- Carries the pen-lift servo, a switch striker and the end of a lead-carrying band on a plotter's arm head.
- Datum: midway between the arm rods, y across, z up. The part lies flat against the head's rear wall.
- Wall: four through-bolts M3 at y ±20, z -20.5 and 16.
- Already on that wall: an idler fork within y ±5, up to z -1; rod clamps beyond y ±12.2, from z -16 to 12.
- Micro servo on its side: output at y 14.5, z 29, pointing through the wall's plane; ear holes at y 5.8 and 33.8; gear cap Ø12, 4 high, with a lobe 5.5 wide that reaches y 24.3; stall 0.18 N·m.
- Striker: M3 at y -30.6, z 26, kept from turning. A finger may knock it down with 30 N, 17 mm from the plate.
- Band: 8 wide, rising from M3 at y 25, z 41.5.
- 50 a year.

Everything here bolts to one plane, so a flat plate 3.5 thick does the job. It is printed in PETG, lying down and solid, so that bending stays within the layers.

Its outline comes from what is in the way. A slot 10.4 wide straddles the idler fork, and side cut-outs clear the clamps. Between them two legs, 6.8 wide, reach down to the lower bolts.

- Servo: two posts take the ear screws. The gear cap sits in a cut-out between them, which brings the output forward.
- Striker: a cross groove, 1.4 deep, takes a key that stops it turning. The 30 N knock bends the plate with 30 × 17 = 510 N·mm. The post alone is 9.2 wide, so two buttresses beside it widen it to 30. If that width shares the bending, the stress at the groove is about 10 MPa; a knock test must show it.
- Band: a lug rises to z 51.5, with a channel 0.6 deep that keeps the band upright.

The model, in build123d:

```python
"""Servo plate. It straddles the idler fork and the clamps. Origin between the rods, on the servo's side."""

from build123d import *

M2_CLEAR = 2.4
M3_CLEAR = 3.4
M3_INSERT_D, M3_INSERT_L = 4, 4  # heat-set inserts
NUT_T = 2.4
WASHER_T = 0.5
LEAD_IN = 0.4  # chamfer at the mouth of seats
PRINT_GAP = 0.2  # between printed faces that pass each other
ARM_ROD_Y = 25
BASE_ROD_Z = 22
CLAMP_OUT = 10.2
SEAT_FACE = 5
PLATE_T = 5
RIB_H = 3
POST_L = 25
KEEL_Z = BASE_ROD_Z + SEAT_FACE
LOWER_Z = KEEL_Z + RIB_H + PLATE_T  # flat face of the carriage's lower plate; UPPER_Z is its upper plate's
UPPER_Z = LOWER_Z + POST_L
ARM_Z = UPPER_Z - SEAT_FACE
IDLER_W = 4
IDLER_HALF = IDLER_W + WASHER_T / 2  # a washer between the two bearings makes the track 6.5 wide
RETURN_W = 8.6
BELT_Z = LOWER_Z + NUT_T + IDLER_HALF  # it crosses under the arm rods
BELT_DROP = BELT_Z - ARM_Z
END_R = 5
END_HALF = ARM_ROD_Y + CLAMP_OUT
END_Z, BOLT_Y, BOLT_RIM = (-25, 20.5), 20, 4.5
FORK_W = 10
FORK_T = 4.5
FORK_BOSS_H = 0.5
FORK_GAP = RETURN_W + 2 * FORK_BOSS_H + PRINT_GAP
CLAMP_ROOM = (12, -16.3, 12.3)  # what this plate leaves free round a clamp and its screws: from y, between two z
SERVO_PLATE_T = 3.5
SERVO_Y = 14.5
SERVO_Z, SERVO_POST_Z = 29, 33  # above the arm rods
SERVO_L = 22.8
SERVO_W = 12.2
SERVO_MID = (SERVO_L - SERVO_W) / 2
EAR_HOLES = 28
SERVO_HOLES = [SERVO_Y + SERVO_MID + s * EAR_HOLES / 2 for s in (-1, 1)]
SERVO_RIM = 3.2  # plate beyond the outer servo screw
STRIKER_W = 9.2
STRIKER_Y = STRIKER_W / 2 - END_HALF
STRIKER_Z = 26
STRIKER_TOP = 8
KEY_Z = -5.5
KEY_W = 2
KEY_H = 1.2
BAND_W = 8
BAND_END, BAND_SINK = (-4, 16), 0.6  # an end, from its screw; it lies in a channel so deep
BAND_LUG_W = 12
BAND_LUG_TOP = 10
HEAD_BAND_Z = 41.5
HEAD_BAND = ((0, ARM_ROD_Y, HEAD_BAND_Z), (-1, 0, 0))
SIDES = (-1, 1)
UP = (Align.CENTER, Align.CENTER, Align.MIN)
HEAD_BOLTS = [(s * BOLT_Y, z) for s in SIDES for z in (END_Z[0] + BOLT_RIM, END_Z[1] - BOLT_RIM)]


def span(u0, u1, v0, v1, radius=0, mode=Mode.ADD):
    """A rectangle in the open sketch, by its edges."""
    with Locations(((u0 + u1) / 2, (v0 + v1) / 2)):
        if radius:
            RectangleRounded(abs(u1 - u0), abs(v1 - v0), radius, mode=mode)
        else:
            Rectangle(abs(u1 - u0), abs(v1 - v0), mode=mode)


def seat(at, way, d, depth, through=False, lead=LEAD_IN):
    """A hole in the open part from a face along way, with a lead-in at each mouth."""
    mouth = Plane(at, z_dir=way)
    with Locations(mouth):
        Cylinder(d / 2, depth, align=UP, mode=Mode.SUBTRACT)
    with Locations(mouth, *[Plane(mouth.offset(depth).origin, z_dir=-mouth.z_dir)] * through):
        Cone(d / 2 + lead, d / 2, lead, align=UP, mode=Mode.SUBTRACT)


def band_face(at, facing):
    """The floor of a band's channel at its screw; x runs up the band."""
    return Plane(at, x_dir=(0, 0, 1), z_dir=facing).offset(-BAND_SINK)


def band_seat(at, facing, hole=M3_INSERT_D):
    """A channel that keeps a band's end upright, and the hole for its insert or screw."""
    face = band_face(at, facing)
    with Locations(face.location * Pos(BAND_END[0] - PRINT_GAP, 0, 0)):
        Box(BAND_END[1] - BAND_END[0], BAND_W + PRINT_GAP, BAND_SINK, align=(Align.MIN, Align.CENTER, Align.MIN), mode=Mode.SUBTRACT)
    seat(face.origin, -face.z_dir, hole, M3_INSERT_L + 3, lead=0.2)


room_y, room_low, room_high = CLAMP_ROOM
beam_top, cap_top = (SERVO_Z + s * (SERVO_W / 2 + PRINT_GAP) for s in SIDES)
fork_top = BELT_DROP + FORK_GAP / 2 + FORK_T + 3.5  # over the idler screw's head
with BuildPart() as plate:
    with BuildSketch(Plane.YZ):
        span(-END_HALF, END_HALF, END_Z[0], beam_top, END_R)
        span(-END_HALF, STRIKER_W - END_HALF, 0, STRIKER_Z + STRIKER_TOP, 4)  # striker post
        span(SERVO_HOLES[0] - SERVO_RIM, SERVO_HOLES[1] + SERVO_RIM, room_high, SERVO_POST_Z, 3)  # servo posts
        span(ARM_ROD_Y - BAND_LUG_W / 2, SERVO_HOLES[1] + SERVO_RIM, beam_top, HEAD_BAND_Z + BAND_LUG_TOP, 2)  # lug for the band
        with Locations((0, beam_top - 4)):
            Circle(7)
        for y, top in ((END_R - BOLT_Y, SERVO_POST_Z), (-END_R, SERVO_Z)):  # the striker post's two buttresses
            span(-END_HALF, y, 0, top, 4)
        span(-FORK_W / 2 - PRINT_GAP, FORK_W / 2 + PRINT_GAP, 2 * END_Z[0], fork_top, 1, Mode.SUBTRACT)
        span(SERVO_Y - SERVO_W / 2 - PRINT_GAP, SERVO_Y + 10.5, beam_top, cap_top, 2, Mode.SUBTRACT)  # gear cap
        for s in SIDES:
            span(s * room_y, s * (SERVO_HOLES[1] + SERVO_RIM), room_low, room_high, mode=Mode.SUBTRACT)
        with Locations(*[(s * BOLT_Y + t * END_R, END_Z[0] - 1) for s in SIDES for t in SIDES]):  # scallops beside the lower bolts
            Circle(2.5, mode=Mode.SUBTRACT)
        with Locations(*HEAD_BOLTS, (STRIKER_Y, STRIKER_Z)):
            Circle(M3_CLEAR / 2, mode=Mode.SUBTRACT)
        with Locations(*[(y, SERVO_Z) for y in SERVO_HOLES]):  # MG90S ears
            Circle(M2_CLEAR / 2, mode=Mode.SUBTRACT)
    extrude(amount=SERVO_PLATE_T)
    with BuildSketch(Plane.YZ):  # groove for the striker's key
        with Locations((STRIKER_Y, STRIKER_Z + KEY_Z)):
            Rectangle(STRIKER_W + 2 * PRINT_GAP, KEY_W + 2 * PRINT_GAP)
    extrude(amount=KEY_H + PRINT_GAP, mode=Mode.SUBTRACT)
    band_seat(*HEAD_BAND, M3_CLEAR)

result = plate.part
```
